Each side web of our lifting vehicle has a level saddle, 274 long, on which the lift unit must stand. Design the piece between them. Datum: middle of the saddle's edge, with y outward from the web's inner face; the web is 6 thick mild steel. The lift's 20 mm base plate rests at z = 12. It is held by M8 screws from above at x = −90, 0 and 90, y = 15, and located by one 8 mm dowel at x = 120, y = 15. On the opposite web everything is turned by half a turn. The same piece holds a rubber stop, 30 across with an M8 stud, hanging at x = 0, y = 60 with its top at z = 0. The suspension arm strikes it upward with 4 kN. A tyre runs at y = 88. The lift presses down with up to 7 kN a side. 400 a year.

Two jobs meet here: a true seat for the lift, and an arm out to the stop. One laser-cut plate of S235 does both. It is faced to 12, then reamed and tapped before welding to the web, because rolled plate isn't flat or even enough to set the lift's height. The welding fixture holds it by the faced top and the dowel hole, and the seams are stitched between the holes, or the heat would spoil the seat.

The body is 270 x 40, nearly the full length of the saddle, and sits across the web so that the M8 threads lie beside it. An ear tapers from 120 wide at the root to 40 at the tip, 17 beyond the stop's centre, and stays 11 clear of the tyre. At the root the stop's 4 kN has a lever of 35: 140 N m on 120 x 12 gives 49 MPa. R12 corners ease the change of width.

The dowel hole is at one end only. Turned by half a turn, the piece fits the other web, so there is one drawing.

The model, in build123d:

```python
"""Lift rail. Its ear carries the stop over the suspension arm.

The origin is the middle of the body's underside: x and z are the brief's, y is the brief's less 5.
LIFT_RAIL_Y, ARM_Y and BASE_SCREW_Y count from the vehicle's middle, 195 inward of the web's inner face.
"""

from build123d import *

THICK_PLATE = 12
LIFT_RAIL_L, LIFT_RAIL_W, LIFT_RAIL_Y, EAR_ROOT, EAR_TIP = 270, 40, 200, 120, 40
ARM_Y = 245
ARM_T = 20
BUFFER_D = 30
ARM_MID_Y = ARM_Y + ARM_T / 2
BASE_SCREW_X = 90
BASE_SCREW_Y = 210
DOWEL_X = 120
DOWEL_D = 8


def round_holes(places, diameter):
    with Locations(*places):
        Circle(diameter / 2, mode=Mode.SUBTRACT)


def round_corners(sketch, points, radius):
    fillet([sketch.vertices().sort_by_distance((x, y, 0))[0] for x, y in points], radius)


RAIL_SCREWS = [(x, BASE_SCREW_Y - LIFT_RAIL_Y) for x in (-BASE_SCREW_X, 0, BASE_SCREW_X)]
RAIL_DOWEL, RAIL_STOP = (DOWEL_X, BASE_SCREW_Y - LIFT_RAIL_Y), (0, ARM_MID_Y - LIFT_RAIL_Y)
RAIL_REACH = RAIL_STOP[1] + BUFFER_D / 2 + 2

ear = [(-EAR_ROOT / 2, LIFT_RAIL_W / 2), (EAR_ROOT / 2, LIFT_RAIL_W / 2), (EAR_TIP / 2, RAIL_REACH), (-EAR_TIP / 2, RAIL_REACH)]
with BuildPart() as rail:
    with BuildSketch() as flat:
        RectangleRounded(LIFT_RAIL_L, LIFT_RAIL_W, 3)
        Polygon(*ear, align=None)
        round_corners(flat, ear, 12)
        round_holes([*RAIL_SCREWS, RAIL_STOP], 8)
        round_holes([RAIL_DOWEL], DOWEL_D)
    extrude(amount=THICK_PLATE)

result = rail.part
```
